The operator's radio for a rescue drone is a small box carried in the hand or a pocket. Please close its open face.

From the centre of that face: the case is 68 mm wide and 96 long, with 6 mm radii on the two corners at the antenna's end and square corners at the other. M2.5 threads lie at (±28.5, ±42.5). A foam gasket 1.5 mm thick and 2.1 wide runs along the sides, and inside the screws at the corners, on a ledge 1 mm below the case's edge, and our part must press it down that far. Nothing inside rises above the edge. The complete unit, case included, must stay under 30 mm thick over the buttons on its back; case and buttons take 21.6 mm of that.

Radio waves must pass. It is used in rain and at −30 °C and will be dropped now and then. The cover comes off only for repairs. We build 20 radios a year.

A flat lid is enough, as the case holds both the gasket's ledge and the threads. Metal would be stiffer but would screen the aerials inside, so it is PA12, sintered, which also stays tough when dropped in the cold.

The outline follows the case, with its two rounded corners, so no edge stands out beyond it. The plate is 5 mm thick, which brings the unit to 26.6 mm, with the screw heads sunk. It rests on the case's edge, and near the screws that alone squeezes the foam from 1.5 to 1 mm; the inside face needs no rib or groove.

Four 2.9 mm holes take the screws. Counterbores 5.2 mm wide and 3.8 deep sink the heads and leave 1.2 mm of nylon under them. The weak place is the middle of the long sides, 85 mm between screws, where the foam can lift a thin plate. With foam that pushes back at some 0.04 N/mm², 0.17 N per mm of length on both sides together, and PA12 of 1700 N/mm², a 2.4 mm plate would bow by about 0.3 mm and leave the foam 1.3 mm thick there instead of 1. At 5 mm the bow is about 0.1 mm and the foam 1.1 mm thick, 0.1 mm short of the full squeeze. A spray test has to show whether it stays tight.

The model, in build123d:

```python
"""Ground cover."""

from build123d import *

CLEAR_25 = 2.9
GROUND = (68, 96, 20.6)
GROUND_CORNER = 6
GROUND_COVER_T = 5  # the foam still bows it by about 0.1 mm between the screws
GROUND_SCREW_IN = 5.5
GROUND_SINK = 3.8


def level(z):
    return Plane.XY.offset(z)


def grid(width, depth):
    return [(i * width / 2, j * depth / 2) for i in (-1, 1) for j in (-1, 1)]


GROUND_SCREW_SPOTS = grid(GROUND[0] - 2 * GROUND_SCREW_IN, GROUND[1] - 2 * GROUND_SCREW_IN)


def ground_outline(inset=0):
    with BuildSketch() as outline:
        Rectangle(GROUND[0] - 2 * inset, GROUND[1] - 2 * inset)
        fillet(outline.vertices().group_by(Axis.Y)[-1], GROUND_CORNER - inset)
    return outline.sketch


with BuildPart() as cover:
    extrude(ground_outline(), amount=GROUND_COVER_T)
    with Locations(level(GROUND_COVER_T)):
        with Locations(*GROUND_SCREW_SPOTS):
            CounterBoreHole(CLEAR_25 / 2, 2.6, GROUND_SINK)

result = cover.part
```
